A robot's nose has a wide, low opening that needs a front piece to hold its sensors and a USB socket. Measure x forward from the robot's middle, y sideways, z from the floor, in mm.

1. Opening: 194 wide, z = 121 to 150, corners of radius 14. The front leans back by 8 degrees and passes x = 181.5 at z = 135.5.
2. Two ultrasonic modules, centred at y = ±73.75: boards 36 x 23, two cans each, 12 across, 18.5 apart, 11.3 long. Board screws (2.2 tapping) lie 8 above and below centre.
3. One panel USB-A socket in the middle, with M3 ears at ±14. A camera holder is screwed on round it.
4. The camera may be knocked down with 50 N at x = 217.
5. Available fixings: M3 threads facing down at z = 145, (165, ±30); pegs 5 across, standing up from z = 121 to 126 at (174.5, ±42). The pegs are on the deck floor, the opening's lower edge, which is put on from below after this piece is screwed to the threads.
6. 120 a year.

The camera's knock decides how this piece is held. About the pegs it makes 50 N x 42.5 mm = 2.1 N m. Two lugs under the deck and a sill on the pegs lie about 21 mm apart in height, so each row takes about 100 N, shared by two points. The lugs are 2 mm thick and also bend under the knock; that is to be tested.

It is sintered in PA12 and painted. The 3 mm face is 193 x 28, which leaves 0.5 all round. Holes of 13 pass the cans. The module boards sit on bosses that end 9 mm behind the face, so the cans stand 11.3 - 9 = 2.3 out, just proud of the 2 mm raised frames round them.

In the middle, a recess of 45 x 21, 5 deep, takes the camera holder and keeps it from turning. Its floor has a 16 x 9 window for the USB plug and two clearance holes for the socket's screws. The peg holes are 5.8 wide, to go on easily.

The model, in OpenSCAD:

```openscad
// Nose bezel.

$fn = 96;

SIDES = [-1, 1];  // right, left
NOSE = 184;
HALF_W = 100;
DECK = 153;
WALL = 3;
EDGE_R = 17;
GAP = 0.5;
SLOT_HIGH = 118;
RAKE = 8;
LEAN = tan(RAKE);
NOSE_Z = (SLOT_HIGH + DECK) / 2;
SONAR_Y = 73.75;
SONAR_PITCH = 18.5;
SONAR_D = 12;
SONAR_BACK = 9;
SONAR_SCREWS = [for (side = SIDES, v = [-8, 8]) [side * SONAR_Y, v]];
PORT_W = 45;
PORT_H = 21;
PORT_DEEP = 5;
USB_EARS = 14;
NOSE_LUGS = [for (side = SIDES) [165, side * 30]];
NOSE_PEGS = [for (side = SIDES) [174.5, side * 42]];
NOSE_SILL_X = 169;
NOSE_SILL_W = 96;
PEG_D = 5;
LIDAR_TOP = 143;
BOSS_Z = LIDAR_TOP + 2;
SHEET = 2;
CLEAR_M3 = 3.4;
PILOT_2_2 = 1.7;

w = 2 * (HALF_W - WALL - GAP);
h = DECK - SLOT_HIGH - 2 * (WALL + GAP);
eyes = [for (side = SIDES, a = [-1, 1]) [side * SONAR_Y + a * SONAR_PITCH / 2, 0]];
sill_z = NOSE_Z - h / 2;
sill_l = NOSE - 2 - NOSE_SILL_X;
eps = 0.01;

// A rectangle with round corners; with r >= h / 2 a stadium.
module pad(w, h, r) {
    c = min(r, h / 2);
    hull()
        for (x = [-1, 1], y = [-1, 1])
            translate([x * (w / 2 - c), y * (h / 2 - c)]) circle(c);
}

module discs(places, d) {
    for (p = places) translate(p) circle(d = d);
}

// The raked front: x to the left, y up the face, z outwards.
module nose_face(z = 0) {
    translate([NOSE - LEAN * (NOSE_Z - SLOT_HIGH), 0, NOSE_Z])
        rotate([0, -RAKE, 0]) rotate([90, 0, 90])
            translate([0, 0, z]) children();
}

module plate() {
    intersection() {
        translate([NOSE - 15, 0, NOSE_Z]) rotate([90, 0, 90])
            linear_extrude(20) pad(w, h, EDGE_R - WALL - GAP);
        nose_face(-WALL)
            linear_extrude(WALL) square([2 * HALF_W + 20, 2 * h], center = true);
    }
}

// A raised stadium with sloping sides, rooted in the plate.
module sonar_frame() {
    hull()
        for (a = [-1, 1]) translate([a * (43 - 25) / 2, 0, 0]) {
            cylinder(d1 = 25, d2 = 20, h = 2);
            translate([0, 0, -1]) cylinder(d = 25, h = 1);
        }
}

module front() {
    difference() {
        union() {
            plate();
            for (side = SIDES)
                nose_face() translate([side * SONAR_Y, 0, 0]) sonar_frame();
            nose_face(-SONAR_BACK)
                linear_extrude(SONAR_BACK - WALL + 1) discs(SONAR_SCREWS, 5);
            nose_face(-PORT_DEEP - 2)
                linear_extrude(PORT_DEEP + 2 - WALL + 1) pad(PORT_W + 4, PORT_H + 4, PORT_H);
        }
        nose_face(-SONAR_BACK - eps)
            linear_extrude(7 + eps) discs(SONAR_SCREWS, PILOT_2_2);
        nose_face(-WALL - eps)
            linear_extrude(10) discs(eyes, SONAR_D + 2 * GAP);
        // recessed port for a panel USB-A socket
        nose_face(-PORT_DEEP)
            linear_extrude(PORT_DEEP + eps) pad(PORT_W, PORT_H, PORT_H);
        nose_face(-10) linear_extrude(10 + eps) {
            pad(16, 9, 1);
            discs([[-USB_EARS, 0], [USB_EARS, 0]], CLEAR_M3);
        }
    }
}

module sill() {
    translate([0, 0, sill_z]) difference() {
        translate([NOSE_SILL_X + sill_l / 2, 0, 0])
            linear_extrude(WALL) pad(sill_l, NOSE_SILL_W, 1);
        translate([0, 0, -eps])
            linear_extrude(WALL + 2 * eps) discs(NOSE_PEGS, PEG_D + 2 * 0.4);
    }
}

module lugs() {
    translate([0, 0, BOSS_Z - SHEET]) linear_extrude(SHEET) difference() {
        for (p = NOSE_LUGS) translate([p[0] + 4.5, p[1]]) pad(18, 9, 2);
        discs(NOSE_LUGS, CLEAR_M3);
    }
}

union() {
    front();
    // lugs under the deck, and a sill on the deck floor's pegs: together they bear the camera's lever
    sill();
    lugs();
}
```
